- Right half of the upper cover of a hand stapler. It carries the palm rest and the lever's end stop.
- Datum: x from the joint with the left half, y forward from the staple channel, z up from the sole.
- Frame side at x 18, with holes 9 mm across and 4.5 mm deep at y 20.2, z 126 and 158.
- Lever, 10 mm thick, swings about y 42, z 150.2, from 38 degrees above level to 10 below, towards the rear.
- Stop: M6 nut, 10 mm across flats, at y -30, seat at z 114.5. 640 N downward, shared with the left half.
- Palm rest: 82 x 68 mm dome above a seam that lies at z 193 at y 58 and falls 6 degrees towards the front, with 4.3 mm holes at z 183, y 48 and 68. 200 N downward.
- The stapler's head below is 120.5 mm high; the cover can rise 3 mm from it.
- No side cores. 4,000 a year.

Everything this half must hold can be reached from the joint, so it is one PA6-GF30 moulding with 2.5 mm walls that draws sideways.

Two pegs on ribs enter the frame's holes. The stop is the hard case: 640 N acts 50 mm behind the pegs, which are 32 mm apart. Each of the four pegs in the two halves then takes about 530 N. Over 8.8 x 3.4 mm that is 18 MPa, which glass-filled nylon bears.

A box at the rear holds half of the nut. The pocket is 10.3 mm wide, so the nut drops in from the side and can't turn once the cover is closed. Two thin pegs catch the palm rest's holes in the same way, so it needs no screws.

A rib stands 0.8 mm from the lever and steadies it sideways. An arch clears the head by 0.7 mm at the lowest setting. Four sunk seats take 3.5 mm screws into the left half.

The model, in FreeCAD:

```python
"""Right cover."""

import math

import FreeCAD as App
import Part
from FreeCAD import Vector

WALL, DRAFT = 2.5, 0.7
BACK_Y = -12
FACE_Y = 35.5
HEAD_TOP = 120.5
HOOK_T = 4
SPACER_T = 4
HOLDER_T = 8.6
HOOK_Y = -1
HOLDER_Y = HOOK_Y + HOOK_T / 2 + SPACER_T + HOLDER_T / 2
FRAME_Y = HOLDER_Y + HOLDER_T / 2 + 0.3
LEVER_T = 10
CLINCH_Y, NUT_Z, SLOT_FLOOR = -30, 114.5, 124
FRAME_X = 18
WEB = 3.5
PEG_D = 9
PEG_Y = 20.2
PEG_ZS = (126, 158)
FIN_X, PALM, PALM_Y, PALM_Z, SEAM_UP, SEAM_TILT = 13, (41, 34, 20), 58, 189.5, 3.5, 6
COVER_SCREWS, COVER_SEAT_X = [(44, 167), (16, 189), (34, 127), (-15, 125)], 3.2
PALM_PEGS, PALM_RIBS = [(48, 183), (68, 183)], (52.8, 68)
SEAM = App.Placement(Vector(0, PALM_Y, PALM_Z + SEAM_UP), App.Rotation(Vector(1, 0, 0), -SEAM_TILT))
ARC = "arc"


def aft(y):
    """Sketch plane (x, z) that looks to the rear."""
    return App.Placement(Vector(0, y, 0), App.Rotation(Vector(1, 0, 0), 90))


def beside(x):
    """Sketch plane (y, z) that looks to the right."""
    return App.Placement(Vector(x, 0, 0), App.Rotation(Vector(1, 1, 1), 120))


def profile(*points):
    """A closed outline: (u, v) is a corner, (u, v, r) a rounded one, (u, v, ARC) the middle of an arc."""
    edges = []
    for a, b, c in zip(points, points[1:] + points[:1], points[2:] + points[:2]):
        start, middle, end = (Vector(p[0], p[1], 0) for p in (a, b, c))
        if ARC in b:
            edges.append(Part.Arc(start, middle, end).toShape())
        elif ARC not in a:
            edges.append(Part.makeLine(start, middle))
    # Round the upright edges of a plate, then take the outline of its top
    plate = Part.Face(Part.Wire(edges)).extrude(Vector(0, 0, -10))
    for u, v, r in (p for p in points if len(p) == 3 and ARC not in p):
        corner = Vector(u, v, -5)
        nearest = min(plate.Edges, key=lambda edge: (edge.CenterOfMass - corner).Length)
        plate = plate.makeFillet(r, [nearest])
    return max(plate.Faces, key=lambda face: face.CenterOfMass.z).OuterWire


def rect(u0, u1, v0, v1, *r):
    return profile((u0, v0, *r), (u1, v0, *r), (u1, v1, *r), (u0, v1, *r))


def shrink(outline, inset):
    return outline.makeOffset2D(-inset, join=0).Wires[0] if inset else outline


def pad(plane, outline, depth, taper=0):
    """A prism on the plane, its sides drawn in by the taper."""
    if taper:
        end = outline.makeOffset2D(-depth * math.tan(math.radians(taper)), join=2).Wires[0]
        end.translate(Vector(0, 0, depth))
        solid = Part.makeLoft([outline, end], True)
    else:
        solid = Part.Face(outline).extrude(Vector(0, 0, depth))
    solid.Placement = plane * solid.Placement
    return solid


def peg(plane, spots, d0, d1, length):
    """Round bosses or holes with draft."""
    cones = []
    for u, v in spots:
        cone = Part.makeCone(d0 / 2, d1 / 2, length, Vector(u, v, 0))
        cone.Placement = plane * cone.Placement
        cones.append(cone)
    return cones


def pebble(inset):
    """The palm knob; its top is the rest, its underside belongs to the cover."""
    wide, long, high = (size - inset for size in PALM)
    ellipse = Part.Ellipse(Vector(wide, 0, 0), Vector(0, 0, high), Vector(0, 0, 0))
    arc = Part.ArcOfEllipse(ellipse, 0, math.pi).toShape()
    axis = Part.makeLine(Vector(-wide, 0, 0), Vector(wide, 0, 0))
    round_knob = Part.Face(Part.Wire([arc, axis])).revolve(Vector(0, 0, 0), Vector(1, 0, 0), 360)
    stretch = App.Matrix(1, 0, 0, 0, 0, long / high, 0, 0, 0, 0, 1, 0, 0, 0, 0, 1)
    knob = round_knob.transformGeometry(stretch)
    knob.translate(Vector(0, PALM_Y, PALM_Z))
    return knob


def cover_form(inset):
    """The right half of the cover, solid: the lever's fin, the shoulder with its two legs, and the palm knob."""
    side = profile((-37.5, SLOT_FLOOR - WALL, 6.5), (-43, 155, ARC), (-17.5, 216.5, 6), (54, 177, 10), (54, 140, 20), (38, SLOT_FLOOR - WALL, 8))
    fin = pad(beside(-1), shrink(side, inset), FIN_X + 1 - inset, 3)
    fin_face = max(fin.Faces, key=lambda face: face.CenterOfMass.x)
    fin = fin.makeFillet(4 - inset, fin_face.Edges)

    side = profile((-18.5, 55), (-29.5, 135, ARC), (-22, 185), (28.5, 185), (44.5, 120, ARC), (45, 55))
    front = profile((-9, 42), (12.5, 42), (23.3, 119, 60), (32, 149, 20), (29.5, 172, 8), (-9, 186))
    front_face = Part.Face(shrink(front, inset))
    front_face.Placement = aft(-40) * front_face.Placement
    shoulder = pad(beside(-1), shrink(side, inset), 35, 7).common(front_face.extrude(Vector(0, 100, -10)))
    rims = [
        e
        for e in shoulder.Edges
        if e.BoundBox.XMax > 0 and e.BoundBox.YLength < 16 and e.BoundBox.ZLength > 1
    ]
    shoulder = shoulder.makeFillet(5.5 - inset, rims)

    above_seam = Part.makeBox(200, 200, 60, Vector(-100, -100, inset / 10))
    tilt = App.Placement(Vector(0, 0, 0), App.Rotation(Vector(0, 1, 0), 0.6))
    above_seam.Placement = SEAM * tilt * above_seam.Placement
    left_half = Part.makeBox(100, 600, 600, Vector(-100 - inset / 5, -300, -300))
    return pebble(inset).cut(above_seam).fuse([fin, shoulder]).cut(left_half)


def cover_outside():
    recess = rect(-21, 21, -6.5, 6.5, 2.5)
    recess.Placement = App.Placement(Vector(1, 190.5, 0), App.Rotation(Vector(0, 0, 1), -20))
    return (
        cover_form(0)
        .fuse(pad(beside(0), profile((-24, 108), (-36.8, 108, 1.5), (-37.8, SLOT_FLOOR + 1), (-24, SLOT_FLOOR + 1)), 10, 2))
        .cut(pad(beside(FIN_X - 0.4), recess, 1))
        .cut(peg(beside(COVER_SEAT_X), COVER_SCREWS, 7.1, 7.8, 35))
    )


def cover_inside():
    part = cover_form(WALL)
    wall = App.Placement(Vector(42, 0, 0), App.Rotation(Vector(0, 1, 0), -90))  # sketches in (z, y), looking inward
    part = part.cut(peg(wall, [(z, y) for y, z in COVER_SCREWS], 11.6, 10.6, 42))
    # Pegs for the frame, on ribs, then pegs and ribs for the palm rest
    part = part.cut(peg(wall, [(z, PEG_Y) for z in PEG_ZS], PEG_D + 0.5, PEG_D - 0.2, 42 - FRAME_X + WEB))
    for z, core in zip(PEG_ZS, (9, 14)):
        part = part.cut(pad(wall, rect(z - 1.2, z + 1.2, FRAME_Y, 45), 42 - FRAME_X - 0.05, DRAFT))
        part = part.fuse(peg(beside(FRAME_X - WEB - 1), [(PEG_Y, z)], 4.2, 3.9, core))
    part = part.cut(peg(wall, [(z, y) for y, z in PALM_PEGS], 4.8, 4, 41.9))
    for y in PALM_RIBS:
        part = part.cut(pad(wall, rect(165, PALM_Z, y - 1.4, y + 1.4), 40.5, DRAFT))
    # Rib that guides the lever
    part = part.cut(pad(wall, rect(SLOT_FLOOR, 215, -8, -5.4), 42 - LEVER_T / 2 - 0.8, DRAFT))
    # Box for the clinch nut
    part = part.cut(pad(wall, rect(107.5, SLOT_FLOOR + 0.4, -39, CLINCH_Y + 7.8), 42, 0.6))
    for z0, z1 in ((NUT_Z - 0.05, NUT_Z + 7.4), (109.5, NUT_Z - 3.5)):
        part = part.fuse(pad(beside(-1), rect(CLINCH_Y - 5.15, CLINCH_Y + 5.15, z0, z1), 7.3, DRAFT))
    screw_slot = profile((-1, CLINCH_Y - 3.4), (1, CLINCH_Y - 3.3), (3.4, CLINCH_Y, ARC), (1, CLINCH_Y + 3.3), (-1, CLINCH_Y + 3.4))
    part = part.fuse(pad(App.Placement(Vector(0, 0, NUT_Z - 3.6), App.Rotation()), screw_slot, 15))
    # Slot for the lever, and the arch over the housings
    part = part.fuse(pad(beside(-1), profile((-50, SLOT_FLOOR), (-20, SLOT_FLOOR), (-20, 135), (-12, 210.5), (-50, 231)), 7.5, 1))
    arch = profile((-40, 40), (-40, 68.5), (BACK_Y - 0.6, 68.5), (BACK_Y - 0.6, HEAD_TOP + 0.7, 3), (7, HEAD_TOP + 0.7, 30), (FACE_Y + 0.6, HEAD_TOP - 5, 4), (FACE_Y + 0.6, 80), (60, 80), (60, 40))
    part = part.fuse(pad(beside(-1), arch, 27, DRAFT))
    return part.fuse(peg(beside(-1), COVER_SCREWS, 4, 3.8, COVER_SEAT_X + 1.5))


result = cover_outside().cut(cover_inside()).removeSplitter()
Part.show(result)
```
